Design the joint at the foot of a wind sensor's open cage; three a year, in salt spray.

Datum: the cage's axis and the plane of its three lower spars. These are radial tubes, 10 mm outside and 8 mm inside, at 0, 120 and 240 degrees. Three arms, tubes of 5 mm outside and 3 mm inside, rise at 45 degrees, at −30, 90 and 210 degrees. Their axes meet on the cage's axis, 5.7 mm above the datum, and each starts 10 mm from that point. A slot in each arm's outer wall takes a 1.5 mm pin, which aims the arm.

From below comes the mast tube, 18 mm outside and 12 mm inside, ending 15 mm under the datum. It needs 25 mm of support and a 3 mm heading pin at 0 degrees.

Six 1.1 mm leads pass from spars and arms into the mast. A wave pushes here with 150 N sideways. Keep it under 50 mm across, to spare the wind.

Seven tubes meet here at set angles, so the hub is a solid turned piece with drilled sockets. In 6061 aluminium it matches the tubes; it is anodised, with the bond faces masked.

The body is 42 mm across. That gives the spars sockets 14 mm deep, whose full width ends 1 mm short of the 12 mm cable way in the middle. A 45 degree cone on top lets the drill enter square to the surface for the arms' sockets, which are 5.1 mm across and 11.4 mm deep. Smaller holes go on from every socket into the cable way.

Below, a 23 mm neck reaches 40 mm under the datum and holds the mast tube over 25 mm in an 18.2 mm seat. The wave bends the neck with only 150 N × 40 mm = 6 N m at its mouth.

Three 1.6 mm radial holes, 12.5 mm above the datum, lead the aiming pins into the arms' slots. A 3.1 mm hole in the neck takes the heading pin.

CAD program (CadQuery, mm):

```python
"""Lower hub."""

from math import cos, radians, tan
import cadquery as cq

LEAD = 0.5  # lead-in chamfer of spigots and seats
SLIP, BOND = 0.2, 0.1  # play on the diameter of a pilot or a tube as drawn, and of a glued seat between machined faces
DRILL_POINT = 118
NECK_D = 23
NECK_Z = 428
STEM_D, STEM_WALL, STEM_L, STEM_SEAT = 18, 3, 299, 25
STEM_Z, STEM_BORE = NECK_Z - STEM_SEAT, STEM_D - 2 * STEM_WALL
HEAD_Z = 850
CAGE_HALF = 133
PATHS = 3
PATH_TILT = 45
ARM_TURN = 30
ARM_AT = 90
HUB_D, HUB_TIP_D, HUB_BACK, HUB_EDGE, HUB_TAPER = 42, 22, 10, 3, 6
SPAR_D = 10
SPAR_SEAT = 14
SPAR_WAY = 6
ARM_D = 5
ARM_WALL = 1
ARM_START = 10
KEY_D, KEY_L = 3, 6
ARM_PIN_D = 1.5
HUB_PIN_L = 12
HUB_PIN_Z = 12.5
ARM_FOCUS = CAGE_HALF - ARM_AT / cos(radians(PATH_TILT))  # from the spars' plane to where the arms' axes meet
HUB_TIP = 25  # from the spars' plane to the hub's tip
HUB_CONE = (HUB_D - HUB_TIP_D) / 2
ARM_MOUTH = (HUB_TIP - ARM_FOCUS + HUB_TIP_D / 2) * cos(radians(PATH_TILT))  # along the arm, from the focus to the cone
HUB_NECK = HEAD_Z - CAGE_HALF - (STEM_Z + STEM_L - STEM_SEAT)
HUB_WAY = 16  # the lower hub's cable way ends so far above the spars


def turned(*points):
    """A turned piece from its (radius, z) outline."""
    return cq.Workplane("XZ").polyline(points).close().revolve(360, (0, 0, 0), (0, 1, 0))


def about_z(angle):
    return cq.Location((0, 0, 0), (0, 0, 1), angle)


def outward(radius, z, turn=0):
    """A place on a cylinder, its z axis pointing outward."""
    return about_z(turn) * cq.Location((radius, 0, z), (0, 1, 0), 90)


def radial(radius, z, count, start=0):
    return [outward(radius, z, start + 360 * k / count) for k in range(count)]


def drilled(d, depth, mouth=0):
    """A blind hole from z = 0 downward with the drill's point, or a countersunk mouth."""
    wall = [(d / 2, -depth), (0, -depth - d / 2 / tan(radians(DRILL_POINT / 2)))]
    entry = [(mouth / 2 + LEAD, LEAD), (d / 2, (d - mouth) / 2)] if mouth else [(d / 2, LEAD)]
    return turned((0, LEAD), *entry, *wall)


HUB_KEY = outward(NECK_D / 2, STEM_SEAT / 2 - HUB_NECK)
HUB_PINS = radial(HUB_D / 2, HUB_PIN_Z, PATHS, -ARM_TURN)

# Mouths of the hub's spar and arm sockets; the spars lie in z = 0 and the arms point up.
spars = radial(HUB_D / 2, 0, PATHS)
arms = [
    about_z(-ARM_TURN + 360 * k / PATHS)
    * cq.Location((0, 0, ARM_FOCUS), (0, 1, 0), PATH_TILT)
    * cq.Location((0, 0, ARM_MOUTH))
    for k in range(PATHS)
]

SPAR_WAY_L, ARM_WAY_L = HUB_D / 2 - 4, ARM_MOUTH - 6
HUB_NOSE = [(HUB_D / 2, HUB_TIP - HUB_CONE), (HUB_TIP_D / 2, HUB_TIP), (0, HUB_TIP)]

neck, seat, way = NECK_D / 2, (STEM_D + SLIP) / 2, STEM_BORE / 2

result = turned(
    (0, HUB_WAY), (way, HUB_WAY), (way, STEM_SEAT - HUB_NECK), (seat, STEM_SEAT - HUB_NECK), (seat, LEAD - HUB_NECK), (seat + LEAD, -HUB_NECK),
    (neck - LEAD, -HUB_NECK), (neck, LEAD - HUB_NECK), (neck, -HUB_BACK - HUB_EDGE), (HUB_D / 2, HUB_TAPER - HUB_BACK - HUB_EDGE), *HUB_NOSE)

for hole, places in [
    (drilled(SPAR_D + SLIP, SPAR_SEAT), spars),
    (drilled(SPAR_WAY, SPAR_WAY_L), spars),
    (drilled(ARM_D + BOND, ARM_MOUTH - ARM_START, mouth=ARM_D + 2 * LEAD), arms),
    (drilled(ARM_D - 2 * ARM_WALL, ARM_WAY_L), arms),
    (drilled(ARM_PIN_D + BOND, HUB_PIN_L), HUB_PINS),
    (drilled(KEY_D + BOND, KEY_L), [HUB_KEY]),
]:
    for place in places:
        result = result.cut(cq.Workplane(obj=hole.val().moved(place)))
```
